Beside the elbow of a manipulator arm runs a plastic hose chain, 62 mm wide and 48 mm high, whose first link must be held still. The nearest steel surface is 76 mm from the arm's middle plane and the chain's centre line is 141 mm from it; the link has two M5 threads in its outer face, 30 mm apart across its height. Allow 200 N for a snagged branch, in any direction. The chain must come off without disturbing the arm, outdoors, in mud. Sixty are wanted each year, half for each side.

The threads are on the chain's far side, so the holder has to reach round it. An angle of 4 mm S355, laser-cut and bent once, does this in one piece. Its 100 mm leg is welded to the arm and stands past the chain; its 60 mm leg lies on the outer face, with two 5.5 mm holes. The screws are reached from outside.

The standing leg keeps 8 mm from the chain's edge. This equals the bend's inside radius, so the link lies flat and does not ride up on the curve.

The strip is 48 mm wide. A 200 N snag at the far end of the outer leg, 114 mm from the weld, gives up to 22.8 Nm, and 22,800 / (48 × 4² / 6) = 178 MPa at the weld. The shape is symmetrical, so the same piece fits left and right.

CAD program (CadQuery, mm):

```python
"""Elbow guide bracket."""

import cadquery as cq

JIB_W = 72
DOUBLER_T = 4
GUIDE_W = 62
GUIDE_T = 48
GUIDE_Y = 141
GUIDE_SCREWS = (-15, 15)

wall = JIB_W + DOUBLER_T

top = GUIDE_Y + GUIDE_W / 2 + 2
t = 4
inside = 2 * t
outside = inside + t
back = GUIDE_T / 2 + 10 + t / 2
front = -GUIDE_T / 2

piece = (
    cq.Workplane("YZ")
    .moveTo(back, wall)
    .lineTo(back, top + t / 2 - outside)
    .tangentArcPoint((-outside, outside))
    .lineTo(front, top + t / 2)
    .lineTo(front, top - t / 2)
    .lineTo(back - outside, top - t / 2)
    .tangentArcPoint((inside, -inside))
    .lineTo(back - t, wall)
    .close()
    .extrude(48 / 2, both=True)
)

screws = (
    cq.Workplane("XY")
    .pushPoints([(0, y) for y in GUIDE_SCREWS])
    .circle(5.5 / 2)
    .extrude(200)
)

result = piece.cut(screws)
```
